This insulator holds the feeder end of a 240 V panelboard. Datum: the top of two earthed rails, on the neutral strap's centreline; y points to the breakers. The rails lie at x = ±86 to ±116, with tapped 10-32 holes at (±105, ±76), shared with two neutral trays on top, whose inner sides lie at x = ±82. From y = 85 to 105 the rails carry brackets.

Two live bars, 35 x 6 mm, lie at x = ±54 from y = 47 onward, undersides at z = 2.5. The neutral strap, equally wide, crosses at y = 0 and sends a tongue up the middle, undersides at z = 5. All three have thread-forming anchor screws at y = 56, reaching no deeper than z = -10.6, and lug nuts 12.7 mm across at y = 99.5, with bolt tips down to z = -4.5. Lugs 28 mm wide reach z = 51; cables enter at y = 65 and bend before it. A snap-on strap cover grips edges at (±50, ±20).

Required: 19 mm in air, 31.8 mm over surfaces. The next moulding starts at y = 113, and the breakers' deck above it at y = 112. 4,000 a year.

Bar and tongue are 19 mm apart, edge to edge. That leaves nothing for play and is too short over a surface, so walls must stand between them. Glass-filled, flame-retardant PBT can be moulded with walls, seats and screw bosses in one piece.

Walls at x = ±27 and ±78, 3 mm thick at the foot and 1.2 mm at the top, rise 52 mm from the floor, above the lugs. Before the cable mouths they drop to 10 mm curbs, so that the cables can bend; over a curb the air path from bar to tongue is still about 20 mm. A cross wall closes the neutral pocket toward the breakers.

The floor is 2.5 mm thick, stiffened below by an 8 mm skirt with ribs. Low ribs on top lift the strap and its tongue to z = 5. Blind bosses cover the live tips of the anchor screws, and 14.5 mm cups do the same for the nuts and bolts. Four slots take the cover's legs.

The part in FreeCAD (millimetres):

```python
"""Mains base. Carries the three lugs in pockets between barriers, and is the neutral strap's lower insulator. The origin is under that strap."""

import FreeCAD as App
import Part
from FreeCAD import Vector
from math import radians, tan

SIDES = (-1, 1)
NO_10_CLEAR = 5.4
NO_10_PILOT = 4.1
LUG_BOLT_L = 22.2
BOX_L = 965
BOX_T = 1.5
PITCH, ROWS, ROWS_Y = 19.05, 21, 21
ROWS_L = ROWS * PITCH
RAIL_SCREW_X = 105
WALL, DRAFT, BASE_W, BASE_R = 2.5, 0.6, 228, 3
WEB_T = 1.8  # ribs
SKIRT_X, SKIRT_H, SKIRT_IN = 84, 8, 1  # the skirts drop between the rails
POCKET_R, ROOT_R = 1, 0.6
BOSS_D = 10
BOSS_DROP = 15
SNAP_W = 10
SNAP_PLAY = 0.2
BUS_X, BUS_W, BUS_T = 54, 35, 6
RIB_T = 2
SUPPORT_GAP, POCKET_X = 0.2, 27
MAINS_END_Y = ROWS_Y - ROWS_L / 2 - SUPPORT_GAP
LUG_TANG = 19
LUG_TANG_T = 8
LUG_BODY = 25
MAINS_GUTTER = 254
LUG_MOUTH_Y = BOX_T - BOX_L / 2 + MAINS_GUTTER
LUG_Y = LUG_MOUTH_Y + LUG_BODY + LUG_TANG / 2
BUS_TAIL = 18  # under the cable, for the anchor screw
MAINS_SCREW_Y = LUG_MOUTH_Y - BUS_TAIL / 2
LUG_BARRIER_Y, LUG_BARRIER_X = (-268, MAINS_END_Y - RIB_T / 2 - SUPPORT_GAP), 78  # walls beside the lugs
LUG_BARRIER_H, LUG_CURB_H, LUG_BARRIER_T, LUG_BARRIER_DRAFT = 52, 10, 3, 1
WING_EDGE = 8
CUP_D = 14.5
NEUTRAL_Y = -292
TRAY_SCREW_DY = 76
STRAP_COVER_L = 162
STRAP_SNAP_X, STRAP_SLOT_Y = 50, (17, 20)


def block(xs, ys, z, high, draft=0):
    """A wall, pad or pocket between two x and two y, which rises from z (or hangs, if high is negative) with draft."""
    wide, long, lean = abs(xs[1] - xs[0]), abs(ys[1] - ys[0]), abs(high) * tan(radians(draft))
    wedge = Part.makeWedge(-wide / 2, 0, -long / 2, lean - long / 2, lean - wide / 2,
                           wide / 2, abs(high), long / 2, long / 2 - lean, wide / 2 - lean)
    wedge.rotate(Vector(0, 0, 0), Vector(1, 0, 0), 90 if high > 0 else -90)
    wedge.translate(Vector(sum(xs) / 2, sum(ys) / 2, z))
    return wedge


def rounded_block(xs, ys, z, high, r, draft=DRAFT):
    """A block or pocket with all its edges rounded, but for those of the face that it starts from."""
    lump = block(xs, ys, z, high, draft)
    return lump.makeFillet(r, [e for e in lump.Edges if abs(e.CenterOfMass.z - z) > r / 2])


def outline(r, xs, ys, z):
    """A rectangle (two x, two y) at this height, with round corners."""
    corners = ((xs[1] - r, ys[1] - r), (xs[0] + r, ys[1] - r), (xs[0] + r, ys[0] + r), (xs[1] - r, ys[0] + r))
    arcs = [Part.makeCircle(r, Vector(x, y, z), Vector(0, 0, 1), 90 * i, 90 * i + 90) for i, (x, y) in enumerate(corners)]
    edges = []
    for arc, following in zip(arcs, arcs[1:] + arcs[:1]):
        edges += [arc, Part.makeLine(arc.Vertexes[-1].Point, following.Vertexes[0].Point)]
    return Part.Wire(edges)


def cells(lines):
    """The spans between ribs on these lines; the first and the last line are outer faces."""
    faces = [lines[0] + WEB_T / 2, *lines[1:-1], lines[-1] - WEB_T / 2]
    return [(a + WEB_T / 2, b - WEB_T / 2) for a, b in zip(faces, faces[1:])]


def waffle(floor, xs, ys, deep=SKIRT_H):
    """A skirt under a floor, with a grid of ribs."""
    lean = deep * tan(radians(DRAFT))
    root = outline(BASE_R, (xs[0], xs[-1]), (ys[0], ys[-1]), 0)
    tip = outline(BASE_R - lean, (xs[0] + lean, xs[-1] - lean), (ys[0] + lean, ys[-1] - lean), -deep)
    part = floor.fuse(Part.makeLoft([root, tip], True, True)).removeSplitter()
    part = part.makeFillet(ROOT_R, inside_corners(part, 0))
    return part.cut([rounded_block(across, along, -deep, deep, POCKET_R) for across in cells(xs) for along in cells(ys)])


def inside_corners(part, z):
    """The hollow edges around what stands on (or hangs from) the floor face at this height."""
    level = [f for f in part.Faces if abs(f.BoundBox.ZMin - z) < 0.01 and abs(f.BoundBox.ZMax - z) < 0.01]
    floor = max(level, key=lambda face: face.Area)
    return [e for wire in floor.Wires if not wire.isSame(floor.OuterWire) for e in wire.Edges]


def span(size, middle=0):
    return middle - size / 2, middle + size / 2


def handed(side, pair):
    return side * pair[0], side * pair[1]


def pegs(places, d, high, draft=DRAFT):
    """Drafted bosses or cored holes, which rise from these places (or hang, if high is negative)."""
    tip = d / 2 - abs(high) * tan(radians(draft))
    return [Part.makeCone(d / 2, tip, abs(high), Vector(*place), Vector(0, 0, 1 if high > 0 else -1)) for place in places]


def holes(places, d, deep):
    """Plain holes, down from these places."""
    return [Part.makeCylinder(d / 2, deep, Vector(*place), Vector(0, 0, -1)) for place in places]


def anchor_bosses(part, places, top):
    """Blind bosses under a moulded floor, which keep the tips of live screws covered."""
    part = part.fuse(pegs([(x, y, 0) for x, y in places], BOSS_D, top - WALL - BOSS_DROP)).removeSplitter()
    return part.cut(pegs([(x, y, top) for x, y in places], NO_10_PILOT, -BOSS_DROP))


def four(x, y, z=0):
    return [(sx * x, sy * y, z) for sx in SIDES for sy in SIDES]


anchor, mouth, bolt, near, far, end = (y - NEUTRAL_Y for y in (MAINS_SCREW_Y, LUG_MOUTH_Y, LUG_Y, *LUG_BARRIER_Y, MAINS_END_Y))
wing, cup = TRAY_SCREW_DY + WING_EDGE, LUG_TANG_T + BUS_T - LUG_BOLT_L

body_x, wing_x = SKIRT_X + SKIRT_IN, BASE_W / 2
points = [(-wing_x, -wing), (wing_x, -wing), (wing_x, wing), (body_x, wing),
          (body_x, end), (-body_x, end), (-body_x, wing), (-wing_x, wing)]
plan = Part.makePolygon([Vector(x, y, 0) for x, y in points + points[:1]])
base = Part.Face(plan).extrude(Vector(0, 0, WALL))
base = base.makeFillet(BASE_R, [e for e in base.Edges if abs(e.CenterOfMass.z - WALL / 2) < 0.01])
base = waffle(base, (-SKIRT_X, *span(2 * POCKET_X), SKIRT_X), (SKIRT_IN - wing, -anchor, 0, anchor, bolt, end - SKIRT_IN))

walls = []
for side in SIDES:
    for x in (POCKET_X, LUG_BARRIER_X):
        walls.append(block(span(LUG_BARRIER_T, side * x), (near, far), WALL, LUG_BARRIER_H, LUG_BARRIER_DRAFT))
    # Seats for the strap, and for its tongue
    walls.append(block(span(STRAP_COVER_L), span(WEB_T, side * BUS_W / 3), WALL, WALL, DRAFT))
    walls.append(block(span(WEB_T, side * BUS_W / 3), (mouth, bolt), WALL, WALL, DRAFT))
walls += pegs([(0, anchor, WALL)], BOSS_D, WALL)
base = base.fuse(walls).removeSplitter()
# Before the lugs' mouths the barriers drop to curbs, over which the cables can bend; a cross wall shuts the neutral's pocket
base = base.cut(block(span(BASE_W), (0, mouth), WALL + LUG_BARRIER_H, LUG_CURB_H - LUG_BARRIER_H, LUG_BARRIER_DRAFT))
base = base.fuse(block(span(2 * POCKET_X), (far - RIB_T, far), WALL, LUG_BARRIER_H / 2, LUG_BARRIER_DRAFT)).removeSplitter()
base = base.makeFillet(ROOT_R, inside_corners(base, WALL))
base = anchor_bosses(base, [(side * BUS_X, anchor) for side in SIDES], WALL)
base = anchor_bosses(base, [(0, anchor)], 2 * WALL)

# Cups over the lug bolts' nuts and tips
base = base.fuse(pegs([(x, bolt, 0) for x in (-BUS_X, 0, BUS_X)], CUP_D + 2 * WEB_T, cup)).removeSplitter()
base = base.cut(pegs([(x, bolt, WALL) for x in (-BUS_X, 0, BUS_X)], CUP_D, cup))
cup_floors = [f for f in base.Faces if abs(f.BoundBox.ZMax - WALL - cup) < 0.01]
base = base.makeFillet(POCKET_R, [e for floor in cup_floors for e in floor.Edges])

slots = [block(span(SNAP_W + 2 * SNAP_PLAY, x), handed(side, STRAP_SLOT_Y), 0, WALL)
         for side in SIDES for x in span(2 * STRAP_SNAP_X)]
base = base.cut(slots + holes(four(RAIL_SCREW_X, TRAY_SCREW_DY, WALL), NO_10_CLEAR, WALL))

result = base
Part.show(result)
```
